- Sleeve that presses a coil spring when an ankle drive's tube draws it down, and lets the tube run free the other way.
- Datum: the stop face above the spring; depths go down.
- Spring: 35 mm outside, 25.8 mm inside, its top at 2 mm depth when the sleeve rests on the stop. A preload of 38 N holds it there.
- Spring cage: 36 mm bore; a floor at 64.5 with a 25.8 mm hole.
- Tube inside: 23 mm collar with a 21.4 mm neck below it. The collar's underside must meet the sleeve at 56.3.
- Travel: 29 mm down with the spring; the collar also rises 38 mm inside the sleeve.
- Load: 1140 N at full travel, and part of that at every step of a walking wearer. No lubrication.
- 5 a year.

Between a 23 mm collar and a 25.8 mm spring there are only 1.4 mm a side, so the sleeve's wall is 1 mm: 25.2 mm outside and 23.2 mm inside. For the pull alone that is ample, as 1140 N on 76 mm² gives 15 MPa.

A flange 35 mm across and 2 mm thick carries the spring. The spring bears 2.6 mm outside the sleeve, which bends the flange's root to about 56 MPa. The 1 mm wall below has to hold the same moment, 37 N mm on each millimetre round it, which bends it to as much as 225 MPa, or 240 MPa with the pull. A sharp corner under the flange would about double the stress there. A walking step to 10 degrees toe up brings 700 N, so such a corner might swing from 0 to 295 MPa, where 7075-T6 lasts to about 250 MPa. The corner therefore has a radius of 0.3 mm, which brings the step's peak down to about 205 MPa. The spring has only 0.3 mm a side round the sleeve and can lie against it, so its designer is asked for a 0.5 mm chamfer on the inner edge of its ground upper end; without that it would ride on the radius. At the lower end a lip 2.5 mm high with a 21.6 mm bore catches the collar and passes its neck.

It is turned from 7075-T6, with the thin bore cut in a collet so that it stays round. The collar rubs inside it at each step without oil, and the bore is left bare, so its wear is to be tested.

The model, in CadQuery:

```python
"""Pull-down. A sleeve that hangs in the spring: from 5 degrees toe down the coupler's collar draws it down by its lip.

The coupler is the tube inside. z is measured from the drive's top pivot, so the stop face lies at z = -152."""

import math
import cadquery as cq

ANKLE = (20, -461)
ANKLE_PIVOT, ANKLE_CRANK = (-43, -100), (-66, 8)
LEAD_IN = 0.3
CAGE_SEAT = -152
SPRING_D = 35
SPRING_ENGAGES = -5
PULL_FLANGE, PULL_D, PULL_BORE = 2, 25.2, 23.2
PULL_ROOT_R = 0.3  # under the flange, where each step bends the wall; a 0.5 chamfer inside the spring's upper end clears it
COUPLER_Z = (11, 143)
COUPLER_HEAD = (21.4, 15)
COUPLER_COLLAR = (23, 4)


def turned_by(point, degrees):
    """A point of the side view, turned so that what is below swings forward."""
    c, s = math.cos(math.radians(degrees)), math.sin(math.radians(degrees))
    return point[0] * c - point[1] * s, point[0] * s + point[1] * c


def ankle_pins(toe_up):
    x, z = turned_by(ANKLE_CRANK, toe_up)
    return ANKLE_PIVOT, (ANKLE[0] + x, ANKLE[1] + z)


def ankle_length(toe_up):
    return math.dist(*ankle_pins(toe_up))


PULL_LIP = round(COUPLER_Z[1] - COUPLER_COLLAR[1] - ankle_length(SPRING_ENGAGES), 2)  # the collar meets it as the spring engages
PULL_END = PULL_LIP - 2.5
LIP_BORE = COUPLER_HEAD[0] + 0.2

result = (
    cq.Workplane("XZ")
    # outside, from the stop face down
    .moveTo(PULL_BORE / 2 + 0.5, CAGE_SEAT)
    .lineTo(SPRING_D / 2 - LEAD_IN, CAGE_SEAT)
    .lineTo(SPRING_D / 2, CAGE_SEAT - LEAD_IN)
    .lineTo(SPRING_D / 2, CAGE_SEAT - PULL_FLANGE)
    .lineTo(PULL_D / 2 + PULL_ROOT_R, CAGE_SEAT - PULL_FLANGE)
    .tangentArcPoint((-PULL_ROOT_R, -PULL_ROOT_R))
    .lineTo(PULL_D / 2, PULL_END + 0.6)
    .lineTo(PULL_D / 2 - 0.6, PULL_END)
    # inside, from the lip up
    .lineTo(LIP_BORE / 2, PULL_END)
    .lineTo(LIP_BORE / 2, PULL_LIP)
    .lineTo(PULL_BORE / 2, PULL_LIP)
    .lineTo(PULL_BORE / 2, CAGE_SEAT - 0.5)
    .close()
    .revolve(360, (0, 0, 0), (0, 1, 0))
)
```
